This plate carries the hot platen of a cap press and slides off forwards for cleaning. Millimetres from the centre of its underside: x right, y rear, z up.

A mount plate at z 16 brings 2,490 N down centrally; two M6 knobs clamp through its forward-open slots at (±72, 0).

Four posts at (±86, ±39) push up: 14 collars at z 0, 8.8 necks to z 6.1, then 12 washers and heads, 4.9 high. The platen, at 220 °C, shifts each post 0.45 and arches up to z −0.5.

A 1 mm guard rests at z 12, walls at y ±63, on M5 shoulder screws at (0, −56) and (±92, 28). Riveted tabs hang 4 below it outside x ±92, y −19 to −5.

End faces at x ±102 hold switches at y 10 and −44, z 4, each on two M2 screws 9.5 apart, and an M3 wire clip at y −16.

150 yearly.

The plate must carry the full force and still let the hot platen grow.

Between posts 172 mm apart the bending is 2,490 x 172 / 4 = 107,000 N mm. The middle section has 2,265 mm³, so it sees 47 MPa, modest for 6061-T6.

The posts pass through 10 mm holes, with 0.6 mm round each neck for the 0.45 mm shift. The metal there is 6 mm thick, 0.1 less than the necks' height, so the washers never clamp it and the posts can slide. Counterbores sink the screw heads 1 mm below the guard.

A 160 x 76 mm pad rises 4 mm above the 12 mm rim. It lifts the mount plate clear of the guard's sheet, so the heater slides out. Two 5 mm deep pockets take the guard's tabs and rivets.

Underneath, a groove 50 mm wide and 3.5 deep widens the air gap over the platen's crown from 0.5 to 4 mm.

With steps on both faces and threads in the ends, it is milled from plate.

The model, in CadQuery:

```python
"""Heater carrier."""

import cadquery as cq

SIDES = (1, -1)
MOUNT_Z = 356
HEATER_KNOB_X = 72
CARRIER_Z, CARRIER_RIM, CARRIER_HALF, CARRIER_PAD = 340, 352, 102, (160, 76, 5)
CARRIER_OUTLINE = [(12, -61.5, 5), (24, -58, 12), (CARRIER_HALF, -58, 4), (CARRIER_HALF, 58, 4)]
CARRIER_GAP = (50, 3.5)  # width and depth of the air gap over the platen's crown
POSTS = [(x, y) for x in (-86, 86) for y in (-39, 39)]
POST_HOLE, POST_SINK, POST_LAND = 10, 14, 6  # in the carrier: hole, counterbore and the thickness left under it
GUARD_DEEP = 128
GUARD_SCREWS = [(0, -56), (92, 28), (-92, 28)]
TOP_RIVET = (99, -12)
TAB_POCKET = (88, 20, 5)  # in the carrier: its inner end, width and depth
SWITCH_YS = (10, -44)
SWITCH_Z = 344
SWITCH_PITCH = 9.5
CLIP_Y = -16
CLIP_Z = 343.5


def pair(pitch, x=0, y=0):
    return [(x + s * pitch / 2, y) for s in SIDES]


def both(point):
    return [(s * point[0], point[1]) for s in SIDES]


def facing(s, y, z):
    """A workplane on a side wall, facing outwards; its x runs along the plate's y."""
    return cq.Workplane(cq.Plane(origin=(s * CARRIER_HALF, y, z), xDir=(0, s, 0), normal=(s, 0, 0)))


rim, top = CARRIER_RIM - CARRIER_Z, MOUNT_Z - CARRIER_Z
half = [(x, y) for x, y, r in CARRIER_OUTLINE]
carrier = cq.Workplane("XY").polyline(half + [(-x, y) for x, y in half[::-1]]).close().extrude(rim)
for x, y, r in CARRIER_OUTLINE:
    carrier = (
        carrier.edges("|Z")
        .filter(lambda e: abs(abs(e.Center().x) - x) < 0.1 and abs(e.Center().y - y) < 0.1)
        .fillet(r)
    )

pad = (
    cq.Workplane("XY")
    .box(CARRIER_PAD[0], CARRIER_PAD[1], top, centered=(True, True, False))
    .edges("|Z")
    .fillet(CARRIER_PAD[2])
)
gap = cq.Workplane("XY").box(CARRIER_GAP[0], GUARD_DEEP, CARRIER_GAP[1], centered=(True, True, False))
carrier = carrier.union(pad).cut(gap)

on_rim = cq.Workplane("XY", origin=(0, 0, rim))
on_top = cq.Workplane("XY", origin=(0, 0, top))
carrier = carrier.copyWorkplane(on_rim).pushPoints(POSTS).cboreHole(POST_HOLE, POST_SINK, rim - POST_LAND)
carrier = carrier.copyWorkplane(on_top).pushPoints(both((HEATER_KNOB_X, 0))).hole(6)  # M6
carrier = carrier.copyWorkplane(on_top).pushPoints(GUARD_SCREWS).hole(5)  # M5

for s in SIDES:
    for y in SWITCH_YS:
        wall = facing(s, y, SWITCH_Z - CARRIER_Z)
        carrier = carrier.copyWorkplane(wall).pushPoints(pair(SWITCH_PITCH)).hole(2, 9)  # M2
    wall = facing(s, CLIP_Y, CLIP_Z - CARRIER_Z)
    carrier = carrier.copyWorkplane(wall).pushPoints([(0, 0)]).hole(3, 9)  # M3

# room for the guard's tabs and rivets
pockets = (
    on_rim.pushPoints(both((CARRIER_HALF, TOP_RIVET[1])))
    .slot2D(2 * (CARRIER_HALF - TAB_POCKET[0]), TAB_POCKET[1])
    .extrude(-TAB_POCKET[2])
)
carrier = carrier.cut(pockets)

result = carrier
```
